Four motor leads, each 2 mm thick, come up through a hole in an aluminium housing into a hollow connector pedestal. The joint must keep coolant out, and the drilled edge must not cut the leads.

- Housing: flat top, 7 mm thick at the middle of the hole and 7.9 mm at its sides; hole 20 mm in diameter.
- Pedestal: a recess in its foot, centred on the hole, 40 mm square with 7 mm corners and 1.6 mm deep. The foot's rim must come down metal to metal.
- Four M3 screws pass through, on a 27 mm square.
- Below the housing wall, 2.8 mm are free.
- IP65, with oil and coolant outside, and a hot winding below.
- The leads are drawn through during assembly.
- 5,000 a year.

One piece can do both jobs if it has a plate for the joint and a collar for the hole. That is no longer a sheet part, so it is pressed in a mould, in nitrile for the oil.

The plate is 2 mm thick in a recess of 1.6 mm, so it is squeezed by a fifth when the foot's rim meets the housing; the metal sets the squeeze, not the fitter. It is 39.2 mm square, and the 0.4 mm left all round gives the rubber somewhere to go.

The collar is 19.6 mm outside, an easy fit in the hole, and 8.5 mm long. That passes the wall even at its thickest, so no bare edge can touch a lead. Its 17 mm bore takes four leads loosely, and both ends are rounded to 0.6 mm so that they pull through without catching. The screws have 3.4 mm holes.

The part in build123d (millimetres):

```python
"""Pedestal gasket."""

import math
from build123d import *

CLEAR = {3: 3.4, 4: 4.5, 5: 5.5}
POWER_SHELL = (34.9, 27, 28.6, 25.4)
RECESS_W = 40
RECESS_R = 7
RECESS_PLAY = 0.4
FOOT_GASKET_T, LEAD_COLLAR_OD, LEAD_COLLAR_ID, LEAD_COLLAR_L = 2, 19.6, 17, 8.5
HANGING = (Align.CENTER, Align.CENTER, Align.MAX)


def pinwheel(u, v):
    """A point and its three quarter turns about the axis."""
    return [(u, v), (-v, u), (-u, -v), (v, -u)]


def square_pattern(spacing):
    return pinwheel(spacing / 2, spacing / 2)


def rounded_square(width, radius):
    with BuildSketch() as sketch:
        RectangleRounded(width, width, radius)
    return sketch.sketch


with BuildPart() as gasket:
    extrude(rounded_square(RECESS_W - 2 * RECESS_PLAY, RECESS_R - RECESS_PLAY), amount=FOOT_GASKET_T)
    Cylinder(LEAD_COLLAR_OD / 2, LEAD_COLLAR_L, align=HANGING)
    Hole(LEAD_COLLAR_ID / 2)
    fillet([edge for edge in gasket.edges().filter_by(GeomType.CIRCLE) if math.isclose(2 * edge.radius, LEAD_COLLAR_ID)], 0.6)
    with Locations(*square_pattern(POWER_SHELL[1])):
        Hole(CLEAR[3] / 2)

result = gasket.part
```
